- Carries and turns one scrubbing roller of a pool cleaner.
- Datum: distances along the axis from the machine's middle plane.
- Inner support: a 6.3 mm plastic bore, ending 3.5 out. A second shaft enters the same bore from the other side.
- Roller: two plastic end plugs, from 4.5 to 21 and from 124 to 140.5, each with an 8 mm bore and one flat 3.2 from the axis.
- Frame bush: 8.2 mm bore, from 141.6 to 155. The shaft must not slide outward through it.
- Drive gear: on two flats 6 mm apart, from 186.8 to 192.5, held by an M4 screw in the shaft's end.
- A jammed roller puts 2.65 N m through it; normal speed is 102 rpm.
- Chlorinated and salt water. 80,000 a year.

Salt and chlorine rule out plain steel, so the shaft is 8 mm bright bar in 316, turned at both ends and then milled. Most of its length keeps the bar's own surface.

- The inner end is a 6 mm journal from 0.5 to 4.5. Starting at 0.5 leaves 1 mm to its twin, and its shoulder stands 1 mm off the support.
- One long flat runs to 140.5 and drives both end plugs, so the shaft can be pushed through them from the outer end.
- A groove at 140.5, 6 mm in diameter, takes an E-clip that bears on the frame bush and stops the shaft from sliding outward.
- Two short flats start at 186.8 for the gear. An M4 thread 11 mm deep holds it on.

The groove lies in the torque path and leaves a 6 mm section: 16 × 2,650 / (π × 6³) = 62 MPa in shear with the roller jammed, about half of what annealed 316 bears before it yields.

The model, in build123d:

```python
"""Roller shaft."""

import math
from build123d import *

SIDES = (1, -1)
DRAFT = 1
RING_X = 187
TUBE_X = (7, 138)
SHAFT_D, SHAFT_FLAT, ACROSS_FLATS, JOURNAL_D = 8, 3.2, 6, 6  # one flat drives the end plugs, two the gear
SHAFT_X, JOURNAL_END, SHAFT_TAP = (0.5, 192.5), 4.5, 11
SHAFT_FLATS = (TUBE_X[1] + 2.5, RING_X - 0.2)  # where the long flat ends and the two short ones start
CLIP_GROOVE = (6, 0.75)


def shrunk(points, d):
    """A polygon of corners (x, y[, radius]) with every side moved in by d."""
    turn = math.copysign(1, sum(a[0] * b[1] - b[0] * a[1] for a, b in zip(points, [*points[1:], points[0]])))
    out = []
    for k, p in enumerate(points):
        here = Vector(*p[:2])
        u, v = (here - Vector(*points[k - 1][:2])).normalized(), (Vector(*points[(k + 1) % len(points)][:2]) - here).normalized()
        q = here + Vector(-u.Y - v.Y, u.X + v.X) * (turn * d / (1 + u.dot(v)))
        radius = max(p[2] - d * turn * math.copysign(1, u.cross(v).Z), 0.3) if len(p) > 2 else None
        out.append((q.X, q.Y, radius) if radius else (q.X, q.Y))
    return out


def contour(points, z=0):
    """The closed outline through corners (x, y[, radius])."""
    corners = []
    for k, p in enumerate(points):
        here = Vector(p[0], p[1], z)
        u, v = ((Vector(q[0], q[1], z) - here).normalized() for q in (points[k - 1], points[(k + 1) % len(points)]))
        half = math.acos(max(u.dot(v), -1)) / 2
        corners.append([here + u * (p[2] / math.tan(half)), here + (u + v).normalized() * (p[2] / math.sin(half) - p[2]), here + v * (p[2] / math.tan(half))] if len(p) > 2 else [here])
    edges = []
    for this, following in zip(corners, [*corners[1:], corners[0]]):
        edges += [Edge.make_three_point_arc(*this)] if len(this) > 1 else []
        edges += [Edge.make_line(this[-1], following[0])] if (this[-1] - following[0]).length > 1e-6 else []
    return Wire(edges)


def oblong(x0, x1, y0, y1, radius=None):
    return [(x, y, radius) if radius else (x, y) for x, y in ((x0, y0), (x1, y0), (x1, y1), (x0, y1))]


def lean(height, draft=DRAFT):
    return abs(height) * math.tan(math.radians(draft))


def drafted(points, z0, z1, draft=DRAFT, plane=Plane.XY):
    """The outline at z0, extruded to z1 and narrowing by the draft."""
    if not draft:
        return Solid.extrude(plane * Face(contour(points, z0)), plane.z_dir * (z1 - z0))
    return Solid.make_loft([plane * contour(points, z0), plane * contour(shrunk(points, lean(z1 - z0, draft)), z1)], ruled=True)


def turned(profile):
    """A profile of (radius, z[, corner radius]) revolved about Z."""
    return Solid.revolve(Plane.XZ * Face(contour(profile)), 360, Axis.Z)


def block(x0, x1, y0, y1, z0, z1):
    return drafted(oblong(x0, x1, y0, y1), z0, z1, 0)


def flats_off(z0):
    """What two flats take off a shaft from z0 to its end."""
    return [block(-5, 5, *sorted((s * ACROSS_FLATS / 2, s * 5)), z0, 200) for s in SIDES]


def ring(inner, outer, height):
    with BuildPart() as part:
        with BuildSketch():
            Circle(outer / 2)
            Circle(inner / 2, mode=Mode.SUBTRACT)
        extrude(amount=height)
    return part.part


x0, x1, r, tap = *SHAFT_X, SHAFT_D / 2, SHAFT_X[1] - SHAFT_TAP
with BuildPart() as shaft:
    add(turned([(0, x0), (JOURNAL_D / 2 - 0.5, x0), (JOURNAL_D / 2, x0 + 0.5), (JOURNAL_D / 2, JOURNAL_END), (r, JOURNAL_END), (r, x1 - 0.5), (r - 0.5, x1), (2, x1), (2, tap), (1.65, tap), (1.65, tap - 3), (0, tap - 4)]))
    add([block(-5, 5, SHAFT_FLAT, 5, 0, SHAFT_FLATS[0]), *flats_off(SHAFT_FLATS[1])], mode=Mode.SUBTRACT)
    with Locations((0, 0, SHAFT_FLATS[0])):
        add(ring(CLIP_GROOVE[0], 2 * SHAFT_D, CLIP_GROOVE[1]), mode=Mode.SUBTRACT)

result = shaft.part
```
